Two of these stand at the front corners of a lantern body 100 mm square and 167 mm high, one on each side of the doorway. Measure from the body's outer corner and the post's foot.

- Floor edges, 12.5 mm high, and roof skirts, from 152.5 mm up, lie 0.55 mm inside the body's faces. The post joins them and carries 8 N of lift.
- A 2 mm side pane starts 3.15 mm behind the front face, its outer face 1.25 mm inside the body's side. Cover at least 8 mm of it.
- Hinge or catch parts need a flat front face from 3 to 10 mm from the corner.
- The post may reach 15 mm into the doorway, but only 13.7 mm within 6 mm of the opening's ends (12.5 and 152.5 mm up), where glass passes aslant.
- Hands brush the doorway edge.
- 1,000 a year, no dies; polished, unplated silver colour.

An angle covers the corner, laps both floor and roof, and hides the pane's edge. I fold it from 0.5 mm nickel silver, laser cut, with flanges 13.5 mm wide. Strength is no issue: 8 N over about 13 mm² is 0.6 MPa.

The side flange covers 13.5 − 3.15 = 10.35 mm of the pane. The front flange stays flat where the hinge or catch parts sit.

The doorway edge would be a bare cut edge beside the user's hand, so it is hemmed inwards with a 2 mm leg. The hem brings the reach to 14.5 mm, too much for the glass at the opening's ends. It is therefore 124 mm long and runs from 21.5 to 145.5 mm up, which leaves 9 mm free at the bottom and 7 mm at the top. Left as the laser cuts them, those two lengths and the corners at the hem's ends would be sharp within reach of a hand. I therefore have them all deburred and rounded to about 0.2 mm after folding, before the post is soldered in, while both sides can be reached. The program carries this as a note and draws plain sheet edges.

The hem is centred in the post's height, so the same piece turned end for end serves the other side.

The model, in CadQuery:

```python
"""Door post."""

import cadquery as cq

T = 0.5  # all sheet
BEND_R = 0.5  # inside every fold
HEM = 2  # leg of the hem
BODY_H = 167
POST_W = 13.5
JAMB_HEM_L = 124  # after folding, deburr its ends and the bare edge beyond them, and round them to about 0.2


def hem(length):
    """An inward hem along z, curled about the origin: its leg lies at -y and points to +x."""
    outer = BEND_R + T
    return (
        cq.Workplane("XY")
        .moveTo(0, outer)
        .threePointArc((-outer, 0), (0, -outer))
        .lineTo(HEM, -outer)
        .lineTo(HEM, -BEND_R)
        .lineTo(0, -BEND_R)
        .threePointArc((-BEND_R, 0), (0, BEND_R))
        .close()
        .extrude(length)
    )


def make_post():
    return (
        cq.Workplane("XY")
        .polyline([(-POST_W, 0), (0, 0), (0, -POST_W), (-T, -POST_W), (-T, -T), (-POST_W, -T)])
        .close()
        .extrude(BODY_H)
        .edges(cq.selectors.NearestToPointSelector((0, 0, BODY_H / 2)))
        .fillet(BEND_R + T)
        .edges(cq.selectors.NearestToPointSelector((-T, -T, BODY_H / 2)))
        .fillet(BEND_R)
    )


result = make_post().union(
    hem(JAMB_HEM_L).translate((-POST_W, -(BEND_R + T), (BODY_H - JAMB_HEM_L) / 2))
)
```
